We need a latch that keeps a folding trolley mast open. It turns on a 6 mm pin between two lugs 18 mm apart. From that pin, x runs to the rear and y up the mast. The mast folds forward about its own pivot at (-34, 3).

It must catch a fixed, hardened 10 mm pin at (5, -12) from behind and below, snap over it by itself as the mast opens, and hold 3.8 kN without being forced open. A finger behind the mast releases it; the lugs end at x 10.

The mast's web lies above, with its underside at y 10 and its rear end at x -10. Use it as the stop both ways, with about 22° of travel. A torsion spring on the same pin, 9.6 across and 6.7 wide, pushes it shut with a 10 mm leg. A 60 mm tube centred at (-15, -44) must stay clear. Wet and muddy; 1,500 a year.

With 3.8 kN on a line contact, soft metal would dent. I mill the hook from 420 stainless and harden it to 45 HRC, which also stands the mud.

It is 17.6 wide in the 18 mm gap, with a 6.1 bore. The face under the fixed pin leans so that the load passes 1 mm to the closing side of the pivot: a harder push draws the hook shut. The nose reaches 2.5 mm past the pin's middle before its rounding, and that rounding rides over the pin as the mast opens; the underside slopes clear of it.

The spring sits in a rebate 7.4 deep, which leaves 10.2 mm of width. There the section is about 8 mm deep and the load 7 mm off its middle, so it sees roughly 300 MPa, and more at the inner curve, against about 1,200.

A toe meets the web when shut and a horn meets the web's end at 22°. The tail runs out well behind the lugs for a finger.

The part in FreeCAD (millimetres):

```python
"""Mast latch."""

import math
import FreeCAD as App
import Part
from FreeCAD import Vector

LEFT, RIGHT = -1, 1
SIDES = (LEFT, RIGHT)


def sin(angle):
    return math.sin(math.radians(angle))


def cos(angle):
    return math.cos(math.radians(angle))


def tan(angle):
    return math.tan(math.radians(angle))


def reach(start, length, heading):
    return start[0] + length * cos(heading), start[1] + length * sin(heading)


STOP_OFFSET, STOP_D = (39, -15), 10  # across and along the mast, from its pivot
FOOT_TOP = 14
FOOT_SLOT = 18
FOOT_WEB = 7
HOOK_PIVOT = (34, -3)
HOOK_BORE = 6.1
HOOK_WIDTH, HOOK_REBATE, HOOK_LEDGE = FOOT_SLOT - 0.4, 7.4, 5.1  # the spring's rebate: its depth, and its wall from the pivot
HOOK_THROAT, HOOK_HOLLOW, HOOK_FACE, HOOK_PLAY = 11, 5.4, 18, 0.15  # the face leans so that a push on the mast draws the hook shut
HOOK_NOSE, HOOK_NOSE_R, HOOK_RAMP = 2.5, 0.8, -35  # its reach past the stop pin's middle, its round, the heading of its underside
HOOK_TOE, HOOK_TAIL, HOOK_TAIL_THICK, HOOK_OPEN = 21, (38, -17), 5, 22  # a finger lifts the tail
WEB_END = 24  # the foot's web ends in a land for the latch's horn and spring


def from_hook(x, y):
    return x - HOOK_PIVOT[0], y - HOOK_PIVOT[1]


def rounded_polygon(corners, z):
    """A face at height z, from corners that each have a radius."""
    points = [Vector(x, y, z) for (x, y), _ in corners]
    rounds = []
    for i, (_, radius) in enumerate(corners):
        corner = points[i]
        before = (points[i - 1] - corner).normalize()
        after = (points[(i + 1) % len(points)] - corner).normalize()
        half = math.degrees(before.getAngle(after)) / 2
        middle = (before + after).normalize()
        rounds.append((corner + before * (radius / tan(half)),
                       corner + middle * (radius / sin(half) - radius),
                       corner + after * (radius / tan(half))))
    edges = []
    for i, (start, middle, end) in enumerate(rounds):
        edges.append(Part.LineSegment(rounds[i - 1][2], start).toShape())
        edges.append(Part.Arc(start, middle, end).toShape())
    return Part.Face(Part.Wire(edges))


def hook_outline():
    """About its pivot. Shut, its toe lies under the foot's web; open, its horn meets the web's land."""
    face = reach(from_hook(*STOP_OFFSET), STOP_D / 2 + HOOK_PLAY, HOOK_FACE - 90)
    back = reach(face, HOOK_THROAT / 2, HOOK_FACE)
    roof = reach(back, HOOK_THROAT, HOOK_FACE + 90)
    nose = reach(face, -HOOK_NOSE - HOOK_NOSE_R / tan((HOOK_FACE - HOOK_RAMP) / 2), HOOK_FACE)
    land, web = from_hook(WEB_END, FOOT_TOP - FOOT_WEB)
    horn_root, horn_tip = (reach(reach((0, 0), land, -HOOK_OPEN), web + rise, 90 - HOOK_OPEN) for rise in (-8, 1.5))
    corners = [  # each with its radius
        (reach(roof, -14.5, HOOK_FACE), 4), (roof, HOOK_HOLLOW), (back, HOOK_HOLLOW), (nose, HOOK_NOSE_R), (reach(nose, 11, HOOK_RAMP), 5),
        ((19, -13.5), HOOK_HOLLOW), *[(reach(HOOK_TAIL, side * HOOK_TAIL_THICK / 2, 70), 2) for side in SIDES], ((19, -8), 8), ((15, -2), 5),
        ((-1, 7.5), HOOK_HOLLOW), (reach(horn_tip, 3.5, -HOOK_OPEN), 1.5), (horn_tip, 0.5), (horn_root, HOOK_HOLLOW),
        ((4 - HOOK_TOE, web), 2), ((-HOOK_TOE, web), 0.8), ((-HOOK_TOE, web - 2), 1)]
    return rounded_polygon(corners, -HOOK_WIDTH / 2)


latch = hook_outline().extrude(Vector(0, 0, HOOK_WIDTH))
rebate = Part.makeBox(2 * HOOK_TOE, 2 * HOOK_TOE, HOOK_REBATE, Vector(-HOOK_TOE, -HOOK_LEDGE, -HOOK_WIDTH / 2))
rebate.rotate(Vector(0, 0, 0), Vector(0, 0, 1), HOOK_FACE)
latch = latch.cut(rebate)
latch = latch.cut(Part.makeCylinder(HOOK_BORE / 2, HOOK_WIDTH + 2, Vector(0, 0, -HOOK_WIDTH / 2 - 1)))

result = latch
Part.show(result)
```
